One design of surround has to close both the front and the rear of the taping machine's cabinet, 120 a year. Measure sideways from the middle and up from the frame's underside.

- Frame tubes lie directly behind it from 0 to 40 and from 744 to 784, with a 2 mm floor on the lower one. They have M5 threads at ±435, heights 30 and 754.
- Corner covers on the same tubes end at ±470.
- At the rear, two doors of 437 x 638 fill ±438, from 71 to 709. They want 2 mm of air at the outer edges, and their hinges sit just above and below them.
- At the front, a door of 217 x 638 hangs at the left. Beside it a reel recess, open from -218 to 440 and from 69 to 711, hangs on the surround. With reel and drive it weighs about 250 N.

Two different fronts have to share one surround. A single opening of 880 x 642 does it: it gives the doors 2 mm at the outer edges, top and bottom, and its right, upper and lower edges line up with the inside of the recess.

The panel is 1.5 mm DC01, laser-cut and folded to 939 x 784, which leaves 0.5 mm to each corner cover. Recess and hinges can be welded to it before powder-coating.

The opening leaves only 29.5 mm of sheet at each side. I fold those edges 15 mm inward, which makes the strips over a hundred times as stiff against bowing as flat ones. The folds run only between floor and upper tube, with 4 mm free at each end, because the tubes lie against the panel's back.

Four 5.5 mm holes match the frame's threads. The recess's middle lies (440 - 218) / 2 = 111 mm to the right, so of its weight each right-hand screw carries up to 250 / 2 x (435 + 111) / 870 = 78 N.

The part in FreeCAD (millimetres):

```python
"""Face panel, as it stands at the front, facing -y. Heights run from the ground under the cabinet; the frame's underside lies at 96."""

import FreeCAD as App
import Part
from FreeCAD import Vector

BACK = Vector(0, 1, 0)
CLEARANCE = {2: 2.4, 3: 3.4, 4: 4.5, 5: 5.5, 6: 6.6, 8: 9}  # ISO 273 medium


def span(width, middle=0):
    return middle - width / 2, middle + width / 2


CAB_Y = 370
CAB_Z = (96, 880)
SHEET = 1.5
FACE_X = 470
SEAM = 0.5
BOX_TUBE = 40
RAIL_Z = (CAB_Z[0] + BOX_TUBE / 2, CAB_Z[1] - BOX_TUBE / 2)
FLOOR_T = 2
FLOOR_Z = (CAB_Z[0] + BOX_TUBE, CAB_Z[0] + BOX_TUBE + FLOOR_T)
OPENING_X, OPENING_Z = 440, (165, 807)
SCREW_INSET = 10  # a lower rail is an upper one turned over
PANEL_SCREW_X = span(870)
PANEL_SCREW_Z = (RAIL_Z[0] + SCREW_INSET, RAIL_Z[1] - SCREW_INSET)
FRONT_PANEL_SCREWS = [Vector(x, -CAB_Y, z) for x in PANEL_SCREW_X for z in PANEL_SCREW_Z]


def block(xs, ys, zs):
    """A block between three pairs of faces."""
    return Part.makeBox(xs[1] - xs[0], ys[1] - ys[0], zs[1] - zs[0], Vector(xs[0], ys[0], zs[0]))


def round_front(shape, r):
    """Round a block's two upright front edges."""
    front = shape.BoundBox.YMin
    edges = [e for e in shape.Edges
             if abs(e.CenterOfMass.y - front) < 0.01 and e.BoundBox.ZLength > 1]
    return shape.makeFillet(r, edges)


def folded(xs, front, depth, zs, t):
    """Bent sheet: a front with both sides folded back; the inside radius is one thickness."""
    outside = round_front(block(xs, (front, front + depth), zs), 2 * t)
    inside = round_front(block((xs[0] + t, xs[1] - t), (front + t, front + depth + t), zs), t)
    return outside.cut(inside)


def edged_panel(left, right, front):
    """An upright sheet between two points of its outer face, whose edges are folded in between the frame's rails."""
    flange_z = (FLOOR_Z[1] + 4, CAB_Z[1] - BOX_TUBE - 4)
    ys = (front, front + SHEET)
    panel = folded((left, right), front, 15, flange_z, SHEET)
    strips = [block((left + 4, right - 4), ys, CAB_Z)]
    for zs in ((CAB_Z[0], flange_z[0] - 2), (flange_z[1] + 2, CAB_Z[1])):
        strips.append(block((left, right), ys, zs))
    return panel.multiFuse(strips).removeSplitter()


def make_face_panel():
    panel = edged_panel(SEAM - FACE_X, FACE_X - SEAM, -CAB_Y)
    opening = block(span(2 * OPENING_X), span(10, -CAB_Y), OPENING_Z)
    opening = opening.makeFillet(1, [e for e in opening.Edges if e.BoundBox.YLength > 1])
    holes = [Part.makeCylinder(CLEARANCE[5] / 2, 16, seat, BACK) for seat in FRONT_PANEL_SCREWS]
    return panel.cut([opening] + holes).removeSplitter()


result = make_face_panel()
Part.show(result)
```
